A winch pinion is built up from three identical plates, side by side, that fill 7.5 mm of the crank shaft. Please design the plate; we need 150,000 a year.

The pinion has 10 teeth and drives a 43-tooth gear of module 3, 20° and no profile shift, at 80.7 mm centres. The gear is 7 mm thick, with a root radius of 61 mm and a tip radius of 67.8 mm. A 5 mm pawl also drops between the pinion's teeth and holds the load there.

The shaft is 14.8 mm round with two flats 10 mm apart. It brings up to 46 N m, which is 3 kN at the teeth. Assemblers will stack the plates without looking which way up they are. The teeth run greased but open to rain and grit.

Each plate is 2.5 mm thick. A tooth is about 5.5 mm wide at its foot, so this sheet blanks cleanly, while a single 7.5 mm plate would be thicker than its own teeth are wide. Bore and teeth are cut in one stroke, so they stay true to each other. The material is C45, hardened to 45 HRC against the pawl and the gear, then zinc plated and baked.

Ten standard teeth would be undercut. A profile shift of 0.4 all but removes that and fits the 80.7 mm centres. The tip radius of 19 mm keeps a land about 1 mm wide and clears the gear's root by 0.7 mm. The 12.2 mm root clears the gear's tips by the same amount, and the roots are round.

The keyed hole has 0.15 mm of play. The teeth lie evenly about its flats, so a plate turned over still lines up with the others. The thinnest wall, from hole to root, is 4.7 mm.

The part in CadQuery (millimetres):

```python
"""Pinion plate. Its teeth lie evenly about the flats, so it stacks either way up."""

import math
import cadquery as cq


def polar(r, angle, about=(0, 0)):
    return about[0] + r * math.cos(math.radians(angle)), about[1] + r * math.sin(math.radians(angle))


MODULE, PRESSURE, BACKLASH = 3, 20, 0.15
PINION_TEETH = 10
PINION_SHIFT = 0.4
PINION_T = 2.5
PINION_RADII = (12.2, 14.1, 19)  # root, foot of the flank and tip
CRANK_AIM = 86
PINION_PHASE = CRANK_AIM - 1.5 * 360 / PINION_TEETH
KEY_D = 14.8
KEY_AF = 10
KEY_PLAY = 0.15


def gear_outline(teeth, shift, radii):
    """Involute teeth with round roots; the first stands on +x."""
    root, foot, tip = radii
    pressure, pitch = math.radians(PRESSURE), 360 / teeth
    base = MODULE * teeth / 2 * math.cos(pressure)
    half = (math.pi / 2 + 2 * shift * math.tan(pressure) - BACKLASH / MODULE) / teeth + math.tan(pressure) - pressure
    steps = [foot + (tip - foot) * k / 4 for k in range(5)]
    flank = [(r, math.degrees(half - math.tan(math.acos(base / r)) + math.acos(base / r))) for r in steps]
    line = cq.Workplane("XY").moveTo(*polar(foot, -flank[0][1]))
    for at in (k * pitch for k in range(teeth)):
        rise = [polar(r, at - a) for r, a in flank]
        fall = [polar(r, at + a) for r, a in reversed(flank)]
        line = (
            line.spline(rise[1:], includeCurrent=True)
            .threePointArc(polar(tip, at), fall[0])
            .spline(fall[1:], includeCurrent=True)
            .threePointArc(polar(root, at + pitch / 2), polar(foot, at + pitch - flank[0][1]))
        )
    return line.close()


def double_d():
    """A round hole with two flats along x, for the shaft's keyed end."""
    return (
        cq.Sketch()
        .circle((KEY_D + KEY_PLAY) / 2)
        .rect(2 * KEY_D, KEY_AF + KEY_PLAY, mode="i")
    )


plate = (
    gear_outline(PINION_TEETH, PINION_SHIFT, PINION_RADII)
    .extrude(PINION_T)
    .rotate((0, 0, 0), (0, 0, 1), PINION_PHASE - CRANK_AIM)
    .cut(cq.Workplane("XY").placeSketch(double_d()).extrude(PINION_T))
)

result = plate
```
